- Connects the upper cable of an 80 A breaker pole to two braids from its bimetal.
- Datum: the pole's mid-plane, and two case ledges that carry the part. The pole is 23 mm wide inside; each ledge reaches 1.3 mm in from the side.
- Case slots 2.4 mm wide hold it upright.
- Terminal: an M6 screw, 17.6 mm above the ledges and 4 mm right of the middle, presses on its front. A steel cage, 11 mm wide inside and 12 mm high, draws the cable against its back. At 3.5 N m the force is 3.6 kN.
- The case's end face is 26.6 mm above the ledges.
- The braids, 10 mm² each, are welded on the back, 6.5 mm left, at 1.6 and 5.9 mm height.
- The moving arm's end, 3 mm thick, stops in the middle, 1.7 mm below the ledges. It needs 3 mm free above it.
- 200,000 a year.

The braids arrive on the left and the cable on the right, so the plate is a tongue standing on a crossbar. Both lie in one plane, and a flat blank of 2 mm copper ETP, silver plated, needs no bending.

The tongue is 10 mm wide, which leaves 0.5 mm a side in the cage. Its 20 mm² carry 80 / 20 = 4 A/mm². It ends level with the cage, 3 mm inside the end face.

The crossbar is 22.4 mm long and 8.5 mm high. Each rounded end bears on its ledge's inner edge, against the push of a cable being inserted.

A notch of 4 mm radius, 1.7 mm deep, is cut in the middle of the lower edge. Without it the arm's end would have only 1.8 mm above it; with it there is just over 3 mm. The crossbar keeps about 14 mm² beside the tongue, or 80 / 14 = 5.7 A/mm² over a few millimetres.

The model, in OpenSCAD:

```openscad
// Upper terminal plate. A tongue on a crossbar, whose long end takes the braids from the bimetal's foot.
// Drawn lying on its back: x = 0 is the pole's mid-plane, y = 0 the crossbar's lower edge, 0.1 mm above the ledges.

$fn = 96;

POLE = 27;
HEIGHT = 90;
SIDE_WALL = 2;
HALF = POLE / 2;
FLOOR = HALF - SIDE_WALL;
TERM_X = 4;
// the terminal plates' tongues
TERM_W = 10;
TONGUE_T = 2;
TONGUE_END = 3;
CROSSBAR_W = 2 * (FLOOR - 0.3);
CROSSBAR_Z = [63.5, 72];
HORN_NOTCH = [4, 1.7];

low = CROSSBAR_Z[0];
radius = HORN_NOTCH[0];
deep = HORN_NOTCH[1];

module patch(u0, u1, v0, v1) {
    translate([u0, v0]) square([u1 - u0, v1 - v0]);
}

module round_outer(r) {
    offset(r = r) offset(delta = -r) children();
}

module round_inner(r) {
    offset(r = -r) offset(delta = r) children();
}

module blank() {
    round_outer(TONGUE_T / 2)
        difference() {
            round_inner(TONGUE_T / 2)
                union() {
                    patch(-CROSSBAR_W / 2, CROSSBAR_W / 2, 0, CROSSBAR_Z[1] - low);
                    patch(TERM_X - TERM_W / 2, TERM_X + TERM_W / 2, 0, HEIGHT - TONGUE_END - low);
                }
            translate([0, deep - radius]) circle(radius); // room for the arm's horn as it flies open
        }
}

linear_extrude(TONGUE_T) blank();
```
